Under a robot's nodding head we need a neck that hides the mechanism and leaves no gap that closes on a finger. Datum: the tilt axis, at the robot's middle.

The neck turns 60 degrees either way with a spindle, whose 74 diameter flange has its top 31 below the datum and M4 threads 22 to the left, 23 ahead and behind. It runs in a fixed collar with an 82 hole, its top 59 below and its inner ledge 69 below. The head tilts 15 degrees each way. The opening in its underside is 90 wide; the front edge lies 61 ahead and 25 below, the rear edge 52 behind and 12 below. A yoke with screw heads, 70 wide, and a camera carrier sweeping a 57 radius ahead and 44 behind move inside. No load but hands. Seen from all sides. 150 a year.

The head's opening swings round the tilt axis, so a surface that is round about that axis keeps its gap while it moves. I make a bowl, 84 mm wide, with a radius of 60 in front and 50 behind. That leaves about 6 mm at the front edge, 3 at the rear and 3 at each side. The bowl's rims reach just past the opening's travel, and its top is open for the yoke and the camera carrier.

Below it a tube of 80 mm outside and 74.6 inside drops over the spindle's flange. It dips 8 mm into the collar with 1 mm of play, so no slot shows as the neck turns. Two 3 mm tabs inside lie on the flange and take the M4 screws from above.

Bowl, tube and tabs in one piece would need a costly mould. At 150 a year I have it sintered in nylon, with walls of 2 to 2.7 mm, then sanded and painted.

CAD program (build123d, mm):

```python
"""Neck sleeve. The origin lies on the tilt axis. It turns with the spindle: a tube that runs in the collar, and a bowl that fills the head's opening."""

from build123d import *

CLEAR = {3: 3.4, 4: 4.5, 5: 5.5, 6: 6.6, 8: 9}  # clearance holes
NECK_D = 80
NECK_FOOT = 1283
SPINDLE_TOP = 1319
SPINDLE_FLANGE_D = 74
TILT_Z = 1350
BOWL_W, BOWL_R, BOWL_FLOOR, BOWL_WALL, BOWL_EDGE = 84, {-1: 60, 1: 50}, -45, 2, ((-60, -7), (-20, -12), (15, -12), (50, 4))
NECK_SCREWS, NECK_TAB = [(22, y) for y in (-23, 23)], (10, 3)
HANGING = (Align.CENTER, Align.CENTER, Align.MAX)


def holes(plane, points, d, depth):
    """Holes in the piece in hand, from a plane against its normal."""
    with Locations(*[plane.location * Pos(*p) for p in points]):
        Cylinder(d / 2, depth, align=HANGING, mode=Mode.SUBTRACT)


def sketch_holes(points, d):
    with Locations(*points):
        Circle(d / 2, mode=Mode.SUBTRACT)


def bowl_shape(wall=0):
    with BuildSketch() as bowl:
        for way, r in BOWL_R.items():
            with BuildSketch(mode=Mode.PRIVATE) as half:
                Circle(r - wall)
                with Locations((way * r / 2, BOWL_FLOOR + wall)):
                    Rectangle(r, 2 * r, align=(Align.CENTER, Align.MIN), mode=Mode.INTERSECT)
            add(half.sketch)
    return Plane.YZ * bowl.sketch


foot, flange, (tab_w, tab_t), bore = NECK_FOOT - TILT_Z, SPINDLE_TOP - TILT_Z, NECK_TAB, SPINDLE_FLANGE_D + 0.6
with BuildPart() as neck:
    extrude(bowl_shape(), BOWL_W / 2, both=True)
    extrude(bowl_shape(BOWL_WALL), BOWL_W / 2 - BOWL_WALL - 0.5, both=True, mode=Mode.SUBTRACT)
    with BuildSketch(Plane.YZ):
        Polygon(*BOWL_EDGE, (BOWL_EDGE[-1][0], BOWL_W), (BOWL_EDGE[0][0], BOWL_W), align=None)
    extrude(amount=BOWL_W, both=True, mode=Mode.SUBTRACT)
    with BuildSketch(Plane.XY.offset(foot)):
        Circle(NECK_D / 2)
    extrude(amount=flange + tab_t - foot)
    holes(Plane.XY, [(0, 0)], bore, -foot)
    with BuildSketch(Plane.XY.offset(flange)):
        for x, y in NECK_SCREWS:
            SlotCenterPoint((1.5 * x, y), (x, y), tab_w)
        Circle(bore / 2 + 1, mode=Mode.INTERSECT)
        sketch_holes(NECK_SCREWS, CLEAR[4])
    extrude(amount=tab_t)

result = neck.part
```
